- Rear structural plate of a small robot gripper. It joins the motor to an arm adapter and leads motor heat away.
- Datum: gripper axis, rear face Z 0, cable side +Y.
- Adapter: 40 mm disc, top at Z 5.5. Above Z 1.1 it has an 11.6 mm slot from Y 8.1 outward and is cut off straight at Y 17.3. It has two 90 degree dimples at X ±4.5, Y -17.8, Z 2.9.
- Motor: four legs with M3 threads on a 31 mm square, ending at Z 14.8. Two diagonal legs have 5 mm spigots, 1.5 mm long.
- Control board: 40 mm square, underside at Z 14.4. Its corners are cut out from X and Y ±11.7 to clear the posts, and its plug reaches down to Z 8.7.
- Central tube: 9.525 mm outside, starting at Z 5.8.
- Cable: 4.4 mm in a 6.35 mm sleeve, leaving toward +Y at Z 4.5. Its clamp bar has two M2 screws at X ±5.5, Y 23.9.
- Covers: stand at Z 4; M2 screws from -Y at X ±14, Z 6.8 and 12.7.
- Load: 0.94 kg, under 1 N m at rest.
- Indoors; 1,000 a year.

The plate needs accurate seats on both faces and a good heat path, so I mill it from 6061 and anodise it.

A 40 mm recess, 5.5 mm deep, takes the adapter. An 11.4 mm key in it leaves 0.1 mm a side in the adapter's slot and is hollowed for the cable's cores. Two M4 threads at Z 3.1 sit 0.2 mm above the dimples, so cone screws pull the plate onto the adapter. A lug gives them about 6 mm of thread.

Four posts rise to Z 14.8. Counterbores 8.7 mm deep leave 6.1 mm under the M3 heads and keep them above the adapter. One spigot socket is round. The other is a slot with 0.1 mm each way along the diagonal, so scatter in leg spacing can't jam it.

A central boss to Z 11.5 gives the tube 5.7 mm of bonded length. The outer edge is 4 mm thick, with a 1 mm rim that locates the covers.

CAD program (build123d, mm):

```python
"""Base plate."""

import functools
import math
from build123d import *

LEAD_IN = 0.3
UP = (Align.CENTER, Align.CENTER, Align.MIN)
WALL = 1.6
SEAM = 0.1
TAIL_R = 28.8
SIDE_X = 23
CROWN_Y = 25.9
CROWN_R = 96
BLEND = 3
LIP_END = (20.2, 17.5)
HUMP_HALF = 15
HUMP = ((0, 30.8), (6, 30.3), (16, 23.2))  # X, Y: crest, shoulder, foot
SHELL_SCREW_X = 14
SHELL_SCREW_Z = (6.8, 12.7)
SHELL_SCREW_Y = -24.4
BASE_T = 4
FLOOR_T = 3
RIM_W = 1
RECESS_W, RECESS_DEPTH = 8.5, 1
BOSS_TOP, DECK_R, DECK_Y, CENTRE_BOSS_D, POCKET_R, CORNER_R = 7, 25.75, 22, 13, 2.1, 1.3
FOOT_X, FOOT_TOP, POST_X, POST_TOP, LOCATOR_D, LOCATOR_H, LOCATOR_FLOAT = 11.4, 11.5, 12.1, 14.8, 5, 1.5, 0.1
BASE_SCREW_Z, BASE_RECESS_D, LUG_W = 8.7, 6, 16.4
KEY_W = 11.4
KEY_Y = 8.2
KEY_END = 17.3
KEY_Z = 1.4
CORE_WAY = 0.8
CABLE_Z = 4.5
CABLE_Y = (20.5, 44)
SLEEVE_D = 6.35
BED_END = 22.6
CLAMP_Y = 23.9
CLAMP_PITCH = 11
CLAMP_W = 5.4
LINER_SEAT_D = 9.6
ADAPTER_D = 40
ADAPTER_Z = (-0.3, 5.5)
LOCK_X = 4.5
LOCK_Z = 3.1
DIMPLE_Y = -17.8
TIE_PITCH = 31


def tan(degrees):
    return math.tan(math.radians(degrees))


TIE_HOLES = [(x * TIE_PITCH / 2, y * TIE_PITCH / 2) for x, y in ((1, 1), (-1, 1), (-1, -1), (1, -1))]
CLAMP_HOLES = [(side * CLAMP_PITCH / 2, CLAMP_Y) for side in (-1, 1)]
LOCATORS = TIE_HOLES[::2]
SHELL_SCREWS = [(side * SHELL_SCREW_X, z) for side in (1, -1) for z in SHELL_SCREW_Z]


def turned(*profile):
    """A body of revolution about Z from (radius, Z) corners."""
    with BuildPart() as body:
        with BuildSketch(Plane.XZ):
            Polygon(*profile, align=None)
        revolve()
    return body.part


def round_about(shape, angles):
    return [Rot(0, 0, a) * shape for a in angles]


def blind_hole(d, depth, drill, drilled):
    """A tapped or reamed hole down from Z = 0, with its lead-in and the drill's point."""
    return turned((0, 1), (d / 2 + 0.2, 1), (d / 2 + 0.2, 0), (d / 2, -0.2), (d / 2, -depth), (drill / 2, -depth), (drill / 2, -drilled), (0, -drilled - drill / 2 * tan(20)))


def crown(inset):
    """All that lies beyond the crowned +Y side of the covers."""
    with BuildSketch() as above:
        with Locations((0, CROWN_Y)):
            Rectangle(64, 24)
        with Locations((0, CROWN_Y - CROWN_R)):
            Circle(CROWN_R - inset, mode=Mode.SUBTRACT)
    return above.sketch


def hump_outline(inset):
    (_, crest), shoulder, foot = HUMP
    with BuildSketch() as arch:
        with BuildLine():
            top = ThreePointArc((-shoulder[0], shoulder[1]), (0, crest), shoulder)
            flank = TangentArc(shoulder, foot, tangent=top % 1)
            skirt = Line(foot, flank @ 1 + (flank % 1) * 6)
            mirror([flank, skirt], Plane.YZ)
            Line(skirt @ 1, (-(skirt @ 1).X, (skirt @ 1).Y))
        make_face()
        if inset:
            offset(amount=-inset)
    return arch.sketch


def base_outline(inset):
    with BuildSketch() as outline:
        Circle(TAIL_R - inset)
        Rectangle(2 * (SIDE_X - inset), 80, mode=Mode.INTERSECT)
        add(round_about(crown(inset), (0, 180)), mode=Mode.SUBTRACT)
        with BuildSketch(mode=Mode.PRIVATE) as hump:
            add(hump_outline(inset))
            Rectangle(2 * (HUMP_HALF + 1 - inset), 80, mode=Mode.INTERSECT)
        add(hump.sketch)
        if inset < BLEND:
            fillet([v for v in outline.vertices() if abs(abs(v.X) + inset - SIDE_X) < 0.01], BLEND - inset)
    return outline.sketch


def base_edge():
    x, y = SIDE_X - RECESS_DEPTH, RECESS_W / 2 - RECESS_DEPTH
    with BuildSketch() as edge:
        add(base_outline(0))
        with PolarLocations(0, 2):
            Polygon((x, -y), (x + 3, -y - 3), (x + 3, y + 3), (x, y), align=None, mode=Mode.SUBTRACT)
        fillet([v for v in edge.vertices() if abs(abs(v.Y) - y) < 0.01], POCKET_R)
    return edge.sketch


def clamp_outline():
    with BuildSketch() as bar:
        with Locations((0, CLAMP_Y)):
            SlotCenterToCenter(CLAMP_PITCH, CLAMP_W)
    return bar.sketch


@functools.cache
def base_deck():
    """The raised floor over the adapter. The covers are screwed against its -Y edge; its lug holds the cone screws."""
    with BuildSketch() as upper:
        Circle(DECK_R)
        Rectangle(80, 2 * DECK_Y, mode=Mode.INTERSECT)
    with BuildSketch() as lug:
        add(base_outline(0))
        Rectangle(LUG_W, 80, mode=Mode.INTERSECT)
    with BuildSketch() as deck:
        add([base_outline(WALL), lug.sketch])
        Rectangle(80, 40, align=(Align.CENTER, Align.MAX), mode=Mode.INTERSECT)
        add([upper.sketch, clamp_outline()])
        Rectangle(2 * (SIDE_X - WALL - SEAM), 80, mode=Mode.INTERSECT)
        with Locations((0, DECK_Y)):
            Rectangle(CLAMP_PITCH + CLAMP_W, 2 * (CLAMP_Y - DECK_Y))
        fillet([v for v in deck.vertices() if abs(abs(v.X) - (CLAMP_PITCH + CLAMP_W) / 2) < 0.01 and abs(v.Y - DECK_Y) < 0.01], CORNER_R)
        with Locations(*((side * (LUG_W / 2 + CORNER_R), WALL + 0.3 - CROWN_Y) for side in (1, -1))):  # reliefs for the square corners of the covers
            Circle(CORNER_R, mode=Mode.SUBTRACT)
    return deck.sketch


def corner_posts(outline, inner):
    """What an outline has in its four corners, beyond inner on both axes."""
    with BuildSketch() as posts:
        with GridLocations(2 * inner + 30, 2 * inner + 30, 2, 2):
            RectangleRounded(30, 30, TIE_PITCH / 2 - inner)
        add(outline, mode=Mode.INTERSECT)
    return posts.sketch


def base_pocket():
    """The shallow pocket that leaves a rim round the covers' lips on the cable side."""
    with BuildSketch() as pocket:
        add(base_outline(RIM_W))
        with Locations((0, LIP_END[1] - 3.5)):
            Rectangle(2 * (SIDE_X - RECESS_DEPTH - RIM_W), 20, align=(Align.CENTER, Align.MIN), mode=Mode.INTERSECT)
        add(base_deck(), mode=Mode.SUBTRACT)
        fillet(pocket.vertices().group_by(Axis.Y)[0], 1)
    return pocket.sketch


def key_outline(grow):
    """The key that clocks the gripper on its adapter, and carries the way for the cable's cores."""
    with BuildSketch() as key:
        with Locations((0, KEY_Y - grow)):
            RectangleRounded(KEY_W + 2 * grow, 20, POCKET_R + grow, align=(Align.CENTER, Align.MIN))
    return key.sketch


def adapter_recess():
    with BuildSketch() as recess:
        Circle(ADAPTER_D / 2)
        add(key_outline(0), mode=Mode.SUBTRACT)
        fillet([v for v in recess.vertices() if v.Y > KEY_END], CORNER_R)
    return recess.sketch


def core_way():
    with BuildSketch() as way_in:
        with Locations((0, KEY_Y + CORE_WAY)):
            RectangleRounded(KEY_W - 2 * CORE_WAY, CABLE_Y[0] - KEY_Y - CORE_WAY, CORNER_R, align=(Align.CENTER, Align.MIN))
    return way_in.sketch


def locator_sockets():
    """Sockets for the spigots of the motor's legs: a round one, and a slot along the line between them, which takes up the scatter of their distance."""
    with BuildSketch() as sockets:
        with Locations(LOCATORS[0]):
            Circle(LOCATOR_D / 2)
        with Locations(LOCATORS[1]):
            SlotCenterToCenter(2 * LOCATOR_FLOAT, LOCATOR_D, rotation=45)
    return sockets.sketch


recess_r, roof, seat = ADAPTER_D / 2, ADAPTER_Z[1], LINER_SEAT_D / 2
with BuildPart() as base:
    extrude(base_edge(), amount=BASE_T, dir=(0, 0, 1))
    extrude(Pos(0, 0, FLOOR_T) * base_pocket(), amount=2, dir=(0, 0, 1), mode=Mode.SUBTRACT)
    # deck, and four posts that carry the motor and its heat
    for island, top in ((base_deck(), BOSS_TOP), (corner_posts(base_deck(), FOOT_X), FOOT_TOP), (corner_posts(base_deck(), POST_X), POST_TOP)):
        extrude(Pos(0, 0, 1) * island, amount=top - 1, dir=(0, 0, 1))
    Cylinder(CENTRE_BOSS_D / 2, FOOT_TOP, align=UP)
    extrude(Pos(0, 0, POST_TOP) * locator_sockets(), amount=LOCATOR_H + 0.3, dir=(0, 0, -1), mode=Mode.SUBTRACT)
    chamfer([e for e in base.edges(Select.LAST) if abs((e @ 0.5).Z - POST_TOP) < 0.01], 0.2)
    # recess for the adapter, and the central tube's seat
    add(turned((0, 0), (recess_r + LEAD_IN, 0), (recess_r, LEAD_IN), (recess_r, KEY_Z), (0, KEY_Z)), mode=Mode.SUBTRACT)
    extrude(adapter_recess(), amount=roof, dir=(0, 0, 1), mode=Mode.SUBTRACT)
    add(turned((0, roof), (seat + LEAD_IN, roof), (seat, roof + LEAD_IN), (seat, FOOT_TOP), (0, FOOT_TOP)), mode=Mode.SUBTRACT)
    extrude(Pos(0, 0, FLOOR_T) * core_way(), amount=BOSS_TOP, dir=(0, 0, 1), mode=Mode.SUBTRACT)
    with Locations((0, BED_END, CABLE_Z)):  # bed of the cable sleeve; its round end leaves a wall to the adapter's recess
        Sphere(SLEEVE_D / 2, rotation=(90, 0, 90), mode=Mode.SUBTRACT)
        Cylinder(SLEEVE_D / 2, 5, align=UP, mode=Mode.SUBTRACT)
        Cylinder(SLEEVE_D / 2, 15, rotation=(-90, 0, -90), align=UP, mode=Mode.SUBTRACT)
        Box(SLEEVE_D, 15, 5, align=(Align.CENTER, Align.MIN, Align.MIN), mode=Mode.SUBTRACT)
    with Locations(*CLAMP_HOLES):
        Hole(1)
    with Locations(*(Pos(at) * Rot(180, 0, 0) for at in TIE_HOLES)):
        CounterBoreHole(1.7, BASE_RECESS_D / 2, BASE_SCREW_Z)
    with Locations(*((side * LOCK_X, DIMPLE_Y + 0.5, LOCK_Z) for side in (1, -1))):
        Cylinder(2, 12, rotation=(90, 0, 0), align=UP, mode=Mode.SUBTRACT)
    add([Pos(x, SHELL_SCREW_Y, z) * Rot(90, 0, 0) * blind_hole(2, 4.7, 1.6, 5.4) for x, z in SHELL_SCREWS], mode=Mode.SUBTRACT)

result = base.part
```
